- Job: carry heat from a thyristor module or three-phase relay into cabinet air and hold the device on a vertical plate.
- Datum: centre of the plate contact face; x across, y upright, z away from the plate.
- Device seat at z = 80 mm, fully supporting a relay 75 mm wide and 105 mm long, flat within 0.05 per 100 mm. M5 screws at x 0, y ±40; M4 at x ±24, y ±48. Each M5 holds 2 kN.
- M5 panel screws at x ±45, y ±45, with 10 mm washers, driven along z past the device. One also clamps a 10 mm earth lug on bare metal.
- Optional 80 mm fan on one y end, centred at z = 40.75 mm; M4 screws on a 71.5 mm square.
- Heat: 24 W in still 40 °C air, or 36 W with the fan; seat at most 76 °C in both cases.
- Loads: 350 N sideways at the seat's edge; 80 N thumb push on any edge.
- At most 550 g; 20,000 a year.

Every section along y can be the same, and 20,000 a year pays for a die, so this is a hollow extrusion in 6063-T6, sawn to 105 mm.

A 5 mm pad spreads the heat into two 4 mm webs, 22 mm apart. The gap lets the M5 holes run through and adds an air passage. Five fins a side, 19.5 mm long at 11.4 mm pitch, bring the cooled surface to about 0.091 m². Their 2 mm roots see 117 MPa under the thumb push, below the alloy's 170 MPa.

The base is 100 mm wide, so the washers at x ±45 end level with its edges and the driver clears the pad. Its slots open outwards, because closed holes would leave 2.25 mm of metal.

Four open grooves take the fan screws without extra die cores. They are extruded at 2.8 mm, then drilled to 3.3 mm to place the M4 threads accurately.

The seat is faced before anodising. Threads, slots and the 0.3 mm deep earth land are cut afterwards and stay bare.

CAD program (CadQuery, mm):

```python
"""Heat sink."""

import cadquery as cq

LENGTH = 105
HEIGHT = 80
PAD_WIDTH = 80
PAD_THICK = 5
BASE_WIDTH = 100
BASE_THICK = 3.5
CHANNEL_WIDTH = 22
CHANNEL_FLOOR = 4.5
WEB_THICK = 4
CORNER_R = 0.5
FIN_COUNT = 5
FIN_FIRST = 16
FIN_PITCH = 11.4
FIN_REACH = 19.5
FIN_ROOT = 2
FIN_TIP = 1.2
MOUTH_CHAMFER = 0.2
MODULE_THREAD = 5
MODULE_CENTRES = 80
RELAY_THREAD = 4
RELAY_ACROSS = 48
RELAY_ALONG = 96
FAN_SQUARE = 71.5
FAN_THREAD = 4
FAN_THREAD_DEPTH = 12
FAN_CORE = 3.3
FAN_CORE_DEPTH = 14.5
GROOVE_D = 2.8
GROOVE_MOUTH = 2.5
GROOVE_LOW = 5
GROOVE_HIGH = GROOVE_LOW + FAN_SQUARE
RIBS_WIDTH = 7.5
RIBS_HEIGHT = 7
SLOT_WIDTH = 5.5
SLOT_ACROSS = 90
SLOT_ALONG = 90
SLOT_CHAMFER = 0.5
EARTH_WIDTH = 12
EARTH_REACH = 10.2
EARTH_DEPTH = 0.3
SIDES = (-1, 1)
CORNERS = ((-1, -1), (1, -1), (1, 1), (-1, 1))
MODULE_HOLES = [(0, s * MODULE_CENTRES / 2) for s in SIDES]
RELAY_HOLES = [(i * RELAY_ACROSS / 2, j * RELAY_ALONG / 2) for i, j in CORNERS]
GROOVES = [(s * FAN_SQUARE / 2, z) for z in (GROOVE_LOW, GROOVE_HIGH) for s in SIDES]


def sink_outline():
    """The outline of the H section, with the base's underside on the x axis."""
    web_face = CHANNEL_WIDTH / 2 + WEB_THICK
    pad_under = HEIGHT - PAD_THICK
    groove_x = FAN_SQUARE / 2
    mouth_in, mouth_out = groove_x - GROOVE_MOUTH / 2, groove_x + GROOVE_MOUTH / 2
    rib_in, rib_out = groove_x - RIBS_WIDTH / 2, groove_x + RIBS_WIDTH / 2

    # Right half: base, grooved rib, fins and pad
    right = [
        (BASE_WIDTH / 2, 0),
        (BASE_WIDTH / 2, BASE_THICK),
        (rib_out, BASE_THICK),
        (rib_out, RIBS_HEIGHT),
        (mouth_out, RIBS_HEIGHT),
        (mouth_out, GROOVE_LOW),
        (mouth_in, GROOVE_LOW),
        (mouth_in, RIBS_HEIGHT),
        (rib_in, RIBS_HEIGHT),
        (rib_in, BASE_THICK),
        (web_face, BASE_THICK),
    ]
    for i in range(FIN_COUNT):
        z = FIN_FIRST + i * FIN_PITCH
        right += [
            (web_face, z - FIN_ROOT / 2),
            (web_face + FIN_REACH, z - FIN_TIP / 2),
            (web_face + FIN_REACH, z + FIN_TIP / 2),
            (web_face, z + FIN_ROOT / 2),
        ]
    right += [
        (web_face, pad_under),
        (mouth_in, pad_under),
        (mouth_in, GROOVE_HIGH),
        (mouth_out, GROOVE_HIGH),
        (mouth_out, pad_under),
        (PAD_WIDTH / 2, pad_under),
        (PAD_WIDTH / 2, HEIGHT),
    ]
    return right + [(-x, z) for x, z in reversed(right)]


# Extrusion with its air channel and die radii
channel_top = HEIGHT - PAD_THICK
sink = (
    cq.Workplane("XZ", origin=(0, LENGTH / 2, 0))
    .polyline(sink_outline())
    .close()
    .moveTo(0, (CHANNEL_FLOOR + channel_top) / 2)
    .rect(CHANNEL_WIDTH, channel_top - CHANNEL_FLOOR)
    .extrude(LENGTH)
    .edges("|Y")
    .fillet(CORNER_R)
)

# The grooves' round cores
sink = sink.cut(
    cq.Workplane("XZ", origin=(0, LENGTH / 2, 0))
    .pushPoints(GROOVES)
    .circle(GROOVE_D / 2)
    .extrude(LENGTH)
)

# Tapped holes through the pad; the module's two open into the channel
for thread, holes in ((MODULE_THREAD, MODULE_HOLES), (RELAY_THREAD, RELAY_HOLES)):
    sink = (
        sink.faces(">Z")
        .workplane(origin=(0, 0, HEIGHT))
        .pushPoints(holes)
        .cskHole(thread, thread + 2 * MOUTH_CHAMFER, 90, depth=PAD_THICK)
    )

# Fan threads
sink = (
    sink.faces(">Y")
    .workplane(origin=(0, LENGTH / 2, 0))
    .pushPoints(GROOVES)
    .hole(FAN_CORE, FAN_CORE_DEPTH)
    .faces(">Y")
    .workplane(origin=(0, LENGTH / 2, 0))
    .pushPoints(GROOVES)
    .cskHole(FAN_THREAD, FAN_THREAD + 2 * MOUTH_CHAMFER, 90, depth=FAN_THREAD_DEPTH)
)

# Mounting slots, open to the flange edges and chamfered on the washers' side
slot_length = BASE_WIDTH - SLOT_ACROSS + SLOT_WIDTH
slots = (
    cq.Workplane("XY")
    .rarray(BASE_WIDTH, SLOT_ALONG, 2, 2)
    .slot2D(slot_length, SLOT_WIDTH)
    .extrude(BASE_THICK)
)
slot_mouths = (
    cq.Workplane("XY")
    .workplane(offset=BASE_THICK - SLOT_CHAMFER)
    .rarray(BASE_WIDTH, SLOT_ALONG, 2, 2)
    .slot2D(slot_length, SLOT_WIDTH)
    .extrude(SLOT_CHAMFER, taper=-45)
)
sink = sink.cut(slots).cut(slot_mouths)

# Earth land, cut through the anodising
earth_land = (
    cq.Workplane("XY")
    .workplane(offset=BASE_THICK - EARTH_DEPTH)
    .center(BASE_WIDTH / 2, SLOT_ALONG / 2)
    .slot2D(2 * EARTH_REACH, EARTH_WIDTH)
    .extrude(EARTH_DEPTH + CORNER_R)
)
result = sink.cut(earth_land)
```
